Behind the back pad of a load-carrying harness a rigid spine, 130 mm wide, slides up and down by 100 mm, and this plate ties the pad's cover, 7 mm in front of the spine's front face, to a slider that wraps the spine from behind and locks to it with up to 600 N either way. Taking the middle line, the lock's tooth and the spine's front face as datum, the slider's flange seats 3 mm behind that face, with M5 screws 77 mm to each side at heights of 24 and 84 mm, in steel sleeves 7 mm wide and as long as the flange is thick, a 4.3 mm locating hole on one side and a 6.5 × 4.3 mm slot on the other, both 77 mm out and 54 mm up. The plate must also stop the travel in the spine's two channels, 14 mm wide and deep and centred 26 mm from the middle, whose end walls lean in by 1° toward the floor from 22.5 and 135 mm when the slide is 40 mm above its lowest setting; the tooth has up to 0.6 mm of play each way once it is in the spine, but as little as 0.2 mm while it swings in; 8,000 a year, in sweat and rain.

Sweat and rain do not harm PP, and it is light, so I mould the plate in it with a 2 mm floor and 1.5 mm ribs, 174 mm wide and 104 mm high. The ribs end 0.3 mm short of the spine, which leaves it free to slide.

Four bosses rise to the slider's seat and hold brass M5 inserts, 9.5 mm long, with their heads flush. The screws then clamp on metal, and each carries 600 / 4 = 150 N of the pull. Two 4 mm pegs locate the slider. Six rivets spread the load over the cover at 100 N each.

For the stops, a hollow lug stands in each channel, 12 mm long and centred 68.75 mm up. That would leave 40.25 mm below and 60.25 mm above, but the draft of lug and end walls takes 13 × tan 1° = 0.23 mm of each. The lock so reaches its last setting only 0.02 mm before the lug touches. Moulding tolerances can make the lug touch first, and the tooth, with as little as 0.2 mm to spare while it swings in, can then miss its window. Even when it is in, a pull toward that end meets the lug before the tooth has taken up its play, so the lugs and not the lock take the 600 N. As drawn, the stops miss their need: the lugs must be 10 mm long about the same middle, which leaves 0.02 + 1 = 1.02 mm at each end, more than the play. The lugs end 1 mm short of the channel's floor. They are cored from the pad's side, to keep their walls at about 1.8 mm.

The model, in CadQuery:

```python
"""Back plate."""

import cadquery as cq

DRAFT = 1
WALL = 2
RIB = 1.5
RIVET_HOLE = 4.2
RIVET_SEAT, RIVET_ROOM = 3, 11  # a moulding's thickness at a rivet, and the size of that seat
INSERT, INSERT_LENGTH, INSERT_HEAD, INSERT_HEAD_HEIGHT = 6.5, 9.5, 8, 1  # brass, with knurls of 7, set by heat into a drafted hole, its head flush with the boss
INSERT_BOSS = 13
BOSS_CORE = 8.5
PEG = 4
SPINE_LENGTH = 415
PLATE_DEPTH = 7  # from the pads to the spine
PANEL_HALF = 19
CHANNEL_HALF = 33
WINDOW_FIRST, WINDOW_PITCH, WINDOW_COUNT = 238, 20, 6
WINDOW_SET = 2  # the lock's setting as drawn, counted from 0 at the lowest; at each, its tooth enters a window in the spine
TRAVEL_DOWN, TRAVEL_UP = WINDOW_SET * WINDOW_PITCH, (WINDOW_COUNT - 1 - WINDOW_SET) * WINDOW_PITCH
LUG_LENGTH, LUG_WIDTH, LUG_TOP, STOP_PLAY = 12, 12.6, 13, 0.25  # the back plate's lugs in the channels
CATCH_LEVEL = WINDOW_FIRST + TRAVEL_DOWN
LUG_AT = SPINE_LENGTH - WALL - STOP_PLAY - TRAVEL_UP - LUG_LENGTH / 2 - CATCH_LEVEL
BACK_OUTLINE = [(-72, -8), (72, -8), (87, 12), (87, 96), (-87, 96), (-87, 12)]
BACK_CORNER = 6
BACK_SCREWS = [(x, y) for x in (-77, 77) for y in (24, 84)]
BACK_RIVETS = [(side * x, y) for side in (-1, 1) for x, y in ((51, 15), (51, 80), (26, 45))]
BACK_PEGS = [(-77, 54), (77, 54)]
BACK_RIBS = ((-63, -39, 0, 39, 63), (30, 60))
SLIDE_PLAY = 0.3
FLANGE_SEAT = 3


def rim(corners, radius):
    """The lines and arcs round corners."""
    wire = cq.Wire.makePolygon([cq.Vector(x, y, 0) for x, y in corners], close=True)
    return wire.fillet2D(radius, wire.Vertices())


def level(z):
    """A workplane at a height."""
    return cq.Workplane("XY", origin=(0, 0, z))


def discs(z, points, d, height, taper=0):
    return level(z).pushPoints(points).circle(d / 2).extrude(height, taper=taper)


def insert_seat():
    """The hole that an insert fills, from z = 0 down."""
    head = cq.Workplane("XY").circle(INSERT_HEAD / 2).extrude(-INSERT_HEAD_HEIGHT, taper=DRAFT)
    return head.union(cq.Workplane("XY").circle(INSERT / 2).extrude(-INSERT_LENGTH, taper=0.6))


def mounting_plate(outline, corner, ribs, face, screws, pegs, seat, rivets):
    """A ribbed plate that is riveted to a pad. Its ribs end at face; the bosses of its inserts and the shoulders of its pegs end at seat."""
    floor = WALL - PLATE_DEPTH
    edge = rim(outline, corner)
    pockets = (
        cq.Sketch()
        .face(edge.offset2D(-RIB)[0])
        .push([(x, 0) for x in ribs[0]])
        .rect(RIB, 400, mode="s")
        .reset()
        .push([(0, y) for y in ribs[1]])
        .rect(400, RIB, mode="s")
        .reset()
    )
    plate = (
        level(-PLATE_DEPTH)
        .placeSketch(cq.Sketch().face(edge))
        .extrude(PLATE_DEPTH + face, taper=DRAFT)
        .cut(level(face).placeSketch(pockets).extrude(floor - face, taper=DRAFT))
        .union(discs(floor, screws, INSERT_BOSS, seat - floor, DRAFT))
        .union(discs(floor, pegs, 2 * PEG, seat - floor, DRAFT))
        .union(discs(floor, rivets, RIVET_ROOM, RIVET_SEAT - WALL, DRAFT))
        .union(discs(seat, pegs, PEG, WALL))
        .edges(">Z")
        .chamfer(0.5)
        .cut(discs(-PLATE_DEPTH, pegs, PEG, PLATE_DEPTH + seat - WALL, DRAFT))
        .cut(discs(-PLATE_DEPTH, screws, BOSS_CORE, PLATE_DEPTH + seat - INSERT_LENGTH, DRAFT))
    )
    for x, y in screws:
        plate = plate.cut(insert_seat().translate((x, y, seat)))
    return plate.cut(discs(-PLATE_DEPTH, rivets, RIVET_HOLE, PLATE_DEPTH + seat))


def lug_sketches(width, length, radius):
    """A rectangle with round corners at each lug."""
    sketch = cq.Sketch().rect(width, length).vertices().fillet(radius).reset()
    return [sketch.moved(cq.Location(cq.Vector(x, y, 0))) for x, y in lugs]


lugs = [(side * (PANEL_HALF + CHANNEL_HALF) / 2, LUG_AT) for side in (-1, 1)]
plate = mounting_plate(BACK_OUTLINE, BACK_CORNER, BACK_RIBS, -SLIDE_PLAY, BACK_SCREWS, BACK_PEGS, FLANGE_SEAT, BACK_RIVETS)
plate = plate.union(
    level(LUG_TOP)
    .placeSketch(*lug_sketches(LUG_WIDTH, LUG_LENGTH, 2.5))
    .extrude(WALL - PLATE_DEPTH - LUG_TOP, taper=-DRAFT)
)
plate = plate.cut(
    level(-PLATE_DEPTH)
    .placeSketch(*lug_sketches(LUG_WIDTH - 2 * RIB, LUG_LENGTH - 2 * RIB, 1))
    .extrude(PLATE_DEPTH + LUG_TOP - WALL, taper=DRAFT)
)

result = plate
```
